- Holds the outer race of a turntable bearing up in its housing. The race rests on this part, so it carries the whole turntable: 17 N down and 1 N m tilting in use, 10 N m if someone leans on the robot's arm.
- Datum: turning axis, bearing's lower face at z 0.
- Outer race: 71.7 to 78 mm across. The inner race turns, and so does its own clamp, 64.6 mm across, at the same height.
- Housing: face 96 mm across at z 0.3, with M3 threads at radius 43.5, at 45, 135, 225 and 315 degrees.
- A motor passes on the +x side. Its flank lies at x 42.85, over 42.3 mm of width, and can be shifted 0.5 mm either way.
- Four fixed pillars stand at the same angles as the threads, from radius 48.2 outward.
- Dry room; 100 a year.

The race stands 0.3 mm proud of the housing, so a flat ring pulled up by four screws touches the race first and clamps it. No step is needed.

I print it solid in PETG, 4 mm thick, with the pressing face on the bed, where it comes out flattest. Leaning puts about 130 N on one side of it, which is to be tested. The bore is 73.4 mm. That covers 2.3 mm of the outer race and stays 4.4 mm clear of the turning clamp. The outside is 95 mm, which leaves 0.7 mm to the pillars.

On the motor's side a full ring would run into the motor, so it is cut straight at x 42.25, 0.6 mm short of the flank, which leaves room for the shift. 5.5 mm of ring remains there. The four 3.4 mm holes lie away from the cut.

The model, in build123d:

```python
"""Outer clamp ring. Here z = 0 is its underside; the pressing face, at z = RING_T, meets the bearing's lower face, which is z 0 in the brief."""

import math
from build123d import *

CLEAR = {2: 2.3, 2.9: 3.2, 3: 3.4, 3.9: 4.4, 4: 4.5, 5: 5.5}
MOTOR_S = 42.3
LID_D = 116
LID_BOSS_D = 96
BEARING_OD = 78
BEARING_SHOULDER = 2.3
RING_T = 4
RING_SCREW_R = 43.5
MODULE = 1
GEAR_TEETH = 112
PINION_TEETH = 16
CENTRES = MODULE * (GEAR_TEETH + PINION_TEETH) / 2
STANDING = (Align.CENTER, Align.CENTER, Align.MIN)
CUT = Mode.SUBTRACT


def polar(r, angle):
    return (r * math.cos(math.radians(angle)), r * math.sin(math.radians(angle)))


def corners(r):
    return [polar(r, 45 + 90 * k) for k in range(4)]


def block(x0, x1, y0, y1, z0, z1, mode=Mode.ADD):
    with Locations((x0, y0, z0)):
        Box(x1 - x0, y1 - y0, z1 - z0, align=(Align.MIN,) * 3, mode=mode)


def disc(d, z0, z1, spots=((0, 0),), mode=Mode.ADD):
    with Locations(*[(x, y, z0) for x, y in spots]):
        Cylinder(d / 2, z1 - z0, align=STANDING, mode=mode)


with BuildPart() as ring:
    disc(LID_BOSS_D - 1, 0, RING_T)
    disc(BEARING_OD - 2 * BEARING_SHOULDER, 0, RING_T, mode=CUT)
    block(CENTRES - MOTOR_S / 2 - 0.6, LID_D, -LID_D / 2, LID_D / 2, 0, RING_T, CUT)
    disc(CLEAR[3], 0, RING_T, corners(RING_SCREW_R), CUT)

result = ring.part
```
